- First gear of a small servo, fixed on the motor's shaft. It turns at up to 21,300 rpm in both directions and passes 0.0195 N m at stall.
- Heights are from the motor's front face.
- Shaft: 2.0 mm diameter, ends at 3.3 mm. The motor's nose ends at 0.8 mm.
- Mating wheel: alloy steel 42CrMo4, 47 teeth, module 0.3, 20 degrees, profile shift -0.5, at 9.0 mm centres, from 1.65 to 2.65 mm.
- A fixed hood surrounds it: 5.3 mm wide inside at its narrow end, roof at 3.6 mm.
- Greased, sealed room, -10 to 50 °C.
- 20,000 a year.

Centres of 9.0 mm and 47 teeth leave 13 teeth for the pinion (2 x 9.0 / 0.3 - 47). That few would be undercut, so the profile is shifted by +0.5, which also matches the wheel's -0.5. The tips come to 4.8 mm and clear the hood.

The tooth force is only 0.0195 / 0.00195 = 10 N. Over 1 mm of face that is roughly 90 MPa at the root, which brass bears. Brass also cuts cleanly and runs well on a steel wheel. The blank is turned and fine bored, then hobbed.

The bore is 1.98 mm, a press fit of 0.02 mm on the shaft, with 0.73 mm of rim under the teeth. No key or screw would fit there. At 2.3 mm long, the pinion overlaps the wheel by 0.65 mm at each end and stays 0.2 mm off the nose.

CAD program (OpenSCAD, mm):

```openscad
// Motor pinion. z = 0 is its end towards the motor, 1.0 mm from the motor's front face.

$fn = 96;
eps = 0.01;

// A spur gear of 20 degrees
PRESSURE_ANGLE = 20;
BACKLASH = 0.01;  // taken off each tooth
module_size = 0.3;
count = 13;
shift = 0.5;
tip_d = module_size * (count + 2 + 2 * shift);
root_d = module_size * (count - 2.5 + 2 * shift);

MOTOR_PINION_L = 2.3;
MOTOR_SHAFT_D = 2.0;
PINION_GRIP = 0.02;

length = MOTOR_PINION_L;
bore = MOTOR_SHAFT_D - PINION_GRIP;

flank_steps = 10;

function polar(radius, angle) = radius * [cos(angle), sin(angle)];

// Involute function, in degrees
function inv(roll) = tan(roll) * 180 / PI - roll;

base_r = module_size * count / 2 * cos(PRESSURE_ANGLE);
at_base = (90 + (2 * shift * tan(PRESSURE_ANGLE) - BACKLASH / module_size) * 180 / PI) / count
    + inv(PRESSURE_ANGLE);

// Half tooth angle at a radius on the involute flank
function half_angle(r) = at_base - inv(acos(min(base_r / r, 1)));

// One tooth on +x, its sides radial below the base circle
module tooth() {
    radii = [for (i = [0 : flank_steps]) base_r + (tip_d / 2 - base_r) * i / flank_steps];
    polygon(concat(
        [[0, 0]],
        [for (r = radii) polar(r, -half_angle(r))],
        [[tip_d / 2, 0]],
        [for (i = [flank_steps : -1 : 0]) polar(radii[i], half_angle(radii[i]))]
    ));
}

// Involute teeth, the first on +x
module gear_outline() {
    circle(d = root_d);
    for (k = [0 : count - 1])
        rotate(k * 360 / count) tooth();
}

difference() {
    linear_extrude(height = length) gear_outline();
    translate([0, 0, -eps]) cylinder(d = bore, h = length + 2 * eps);
}
```
